Floor of a welding carriage's housing; 300 a year. Its underside is z 0. Positions are x/y in mm, x along the rail.
- Skin, 1.5 mm: outside faces x ±93 and y −78, cover's inside y 87. M4 screws at z 6: rear y ±55, side x ±80.
- Wheel axles, 8 mm, at ±68/−35, nuts seated at z 5; each loaded 0.5 kN sideways, 24.5 mm below.
- On top: bulkhead (M6 at −47/3.5 and 5/3.5; 5 mm dowels at −35/3.5 and −15/3.5); guide blocks at 66/16 and 66/62 (M3, 20 × 20); stands (M4, x 33.5 and 42.5, y −64 and 35).
- Passing through: motor, 42 mm, −25/−47.5; its slide, −47…5/−25…−17; lever, −33…−17/24…49; 12 mm nuts at −67/35 and 17/35, swinging 4 mm toward +y.
- Below: shoes (M4, ±66/±12); 12 mm spring, 8/−47.5; 6 mm pin, 66/29; 3 mm leads, 87/−29 and −87/29.

Nearly every neighbour needs an accurate hole in one flat piece, so I mill it from 6061 plate and anodise it. It is 12 mm thick: the skin's M4 screws then enter the middle of the edge, and screw heads can be sunk 5 to 6.5 mm from below with metal left under them.

The axle nuts sit in 20 mm pockets, 7 mm deep, which leaves the 5 mm that the axles clamp. The motor gets a 47 mm opening, 2.5 mm clear all round, run into the slide's window so that both move freely. The lever's window ends at y 52, beyond its swing, and the two nut holes are set 2 mm toward +y for the same reason.

Window corners have a 5.5 mm radius for an ordinary cutter. At the front I leave a 3 mm lip for the housing's front wall to stand on. The spring's seat is blind, 10 mm deep, so nothing falls in from above.

The part in build123d (millimetres):

```python
"""Base plate."""

from build123d import *

PITCH = {3: 0.5, 4: 0.7, 5: 0.8, 6: 1, 8: 1.25, 10: 2, 20: 1}  # ISO 261 coarse, and M20 x 1; 10 is the lead screws' Tr10 x 2, with vee flanks
TAP_DRILL = {3: 2.5, 4: 3.3, 5: 4.2, 6: 5, 8: 6.8, 10: 8, 20: 19}
CLEAR = {3: 3.4, 4: 4.5, 5: 5.5, 6: 6.6, 8: 9}  # ISO 273 medium
HEAD_BORE = {3: 6.5, 4: 8, 5: 10, 6: 11}  # counterbores for ISO 4762
LEAD_IN = 0.4  # chamfer on bores and shaft ends
CORNER_R = 5.5  # milled inside corners
PIN_FIT = 0.02
B608 = (8, 12.5, 22, 7)
BUSH_FLANGE = 2
GUIDE_HOLES = 20
MODULE = 1.5
PINION_TEETH = 24
RACK_TIP = -31
DRIVE_X = -25  # pinion, motor and grip lever lie in this plane
DRIVE_Y = RACK_TIP + MODULE - MODULE * PINION_TEETH / 2
SHEET = 1.5
HALF_L, NEAR, FAR = 93, -78, 87  # FAR is the inner face of the side cover
BOTTOM = 77
BASE_T, BASE_LIP, BASE_R = 12, 3, 2
SKIRT_Z, REAR_SCREW_Y, WALL_SCREW_X = BOTTOM + BASE_T / 2, (-55, 55), (-80, 80)
WHEEL_Y = 35
FIXED_X, BEAM_X = (-68, 68), (-42, 42)
NUT_POCKET = (20, 7)
SHOE_X = (60, 72, 91)
SHOE_SCREWS = (-12, 12)
END_LEAD = (87, -29)
WAY_PIN, WAY_PIN_AT = (6, 45), (66, 29)  # lands on the rack if the carriage is set on the wrong way round
WALL_Y = -4
WALL_T = 15
WALL_SCREWS, WALL_DOWELS = (-47, 5), (-35, -15)
MESH_X = 33
MESH_BORE = 12.5
MESH_SEATS = (2, 10)
MOTOR_WINDOW, SLIDE_WINDOW, LEVER_WINDOW, NUT_WINDOW = 47, ((-48.5, 8), (-28, -14)), ((-36, -14), (20, 52)), 20
ARM_X = 66
CROSS = (0, 65)
CROSS_BLOCKS = (16, 62)
CROSS_NUT_Y = -47
CROSS_NUT = (32, 20, 22)
STAND_T = 10
STAND_SCREWS = (-32.5, -23.5)
CROSS_ENDS = (CROSS_NUT_Y - CROSS_NUT[1] / 2 + CROSS[0], CROSS_NUT_Y + CROSS_NUT[1] / 2 + CROSS[1])
STAND_Y = (CROSS_ENDS[0] - BUSH_FLANGE - STAND_T / 2, CROSS_ENDS[1] + BUSH_FLANGE + STAND_T / 2)
X, Y, Z = Vector(1, 0, 0), Vector(0, 1, 0), Vector(0, 0, 1)
DOWN = (Align.CENTER, Align.CENTER, Align.MAX)


def at(way, point, x_dir=None):
    """A place whose z axis points that way."""
    return Location(Plane(point, x_dir=x_dir, z_dir=way))


def facing(way, *points):
    return [at(way, point) for point in points]


def block(xs, ys, zs, mode=Mode.ADD):
    with Locations((min(xs), min(ys), min(zs))):
        Box(abs(xs[1] - xs[0]), abs(ys[1] - ys[0]), abs(zs[1] - zs[0]), align=Align.MIN, mode=mode)


def both(size):
    return -size / 2, size / 2


def grid(a, b):
    return [(p, q) for p in both(a) for q in both(b)]


def drilled(places, d, depth):
    with Locations(*places):
        Cylinder(d / 2, depth, align=DOWN, mode=Mode.SUBTRACT)


def sunk(places, d, top):
    """A 90 degree countersink from top down to d."""
    with Locations(*places):
        Cone(d / 2, top / 2, (top - d) / 2, align=DOWN, mode=Mode.SUBTRACT)


def seat(places, d, depth):
    """A reamed or bored hole with a lead-in."""
    drilled(places, d, depth)
    sunk(places, d, d + 2 * LEAD_IN)


def tapped(places, m, depth, blind=True):
    drilled(places, m, depth)
    if blind:
        drilled(places, TAP_DRILL[m], depth + 3 * PITCH[m])


def counterbored(places, m, depth, sink):
    drilled(places, CLEAR[m], depth)
    drilled(places, HEAD_BORE[m], sink)


REAR_SCREWS = facing(-X, *[(-HALF_L, y, SKIRT_Z) for y in REAR_SCREW_Y])
SIDE_SCREWS = facing(-Y, *[(x, NEAR, SKIRT_Z) for x in WALL_SCREW_X])
CROSS_BLOCK_HOLES = [(ARM_X + x, at + y) for at in CROSS_BLOCKS for x, y in grid(GUIDE_HOLES, GUIDE_HOLES)]
STAND_HOLES = [(ARM_X + x, y) for y in STAND_Y for x in STAND_SCREWS]
SHOE_HOLES = [(sum(SHOE_X[:2]) / 2, y) for y in SHOE_SCREWS]
at_both_ends = lambda points: [(side * x, side * y) for side in (1, -1) for x, y in points]
WALL_MID = WALL_Y + WALL_T / 2
BASE_SINK = {3: 5, 4: 5, 6: 6.5}

under = lambda points: facing(-Z, *[(x, y, 0) for x, y in points])
above = lambda points: facing(Z, *[(x, y, BASE_T) for x, y in points])
with BuildPart() as base:
    block((SHEET - HALF_L, HALF_L), (NEAR + SHEET, FAR), (0, BASE_T))
    fillet(base.edges().filter_by(Axis.Z), BASE_R)
    block((HALF_L - SHEET - 0.3, HALF_L), (NEAR, FAR), (BASE_LIP, BASE_T), Mode.SUBTRACT)  # the front wall stands on this lip
    with BuildSketch():
        for xs, ys in (SLIDE_WINDOW, LEVER_WINDOW):
            with Locations((sum(xs) / 2, sum(ys) / 2)):
                RectangleRounded(xs[1] - xs[0], ys[1] - ys[0], CORNER_R)
        with Locations((DRIVE_X, DRIVE_Y)):
            Circle(MOTOR_WINDOW / 2)
            Rectangle(MOTOR_WINDOW, sum(SLIDE_WINDOW[1]) / 2 - DRIVE_Y, align=(Align.CENTER, Align.MIN))
        with Locations(*[(DRIVE_X + x, WHEEL_Y + 2) for x in BEAM_X]):
            Circle(NUT_WINDOW / 2)
    extrude(amount=BASE_T, mode=Mode.SUBTRACT)
    drilled(above([(x, -WHEEL_Y) for x in FIXED_X]), *NUT_POCKET)
    seat(under([(x, -WHEEL_Y) for x in FIXED_X]), B608[0], BASE_T)
    seat(above([(x, WALL_MID) for x in WALL_DOWELS]), 5 - PIN_FIT, BASE_T)
    for m, points in ((3, CROSS_BLOCK_HOLES), (4, STAND_HOLES), (6, [(x, WALL_MID) for x in WALL_SCREWS])):
        counterbored(under(points), m, BASE_T, BASE_SINK[m])
    seat(under([WAY_PIN_AT]), WAY_PIN[0] - PIN_FIT, BASE_T)
    tapped(above(at_both_ends(SHOE_HOLES)), 4, BASE_T, blind=False)
    drilled(above(at_both_ends([END_LEAD])), 4.5, BASE_T)
    drilled(under([(DRIVE_X + MESH_X, DRIVE_Y)]), MESH_BORE, MESH_SEATS[1])
    tapped([Pos(0, 0, -BOTTOM) * p * Pos(0, 0, -SHEET) for p in REAR_SCREWS + SIDE_SCREWS], 4, 8)

result = base.part
```
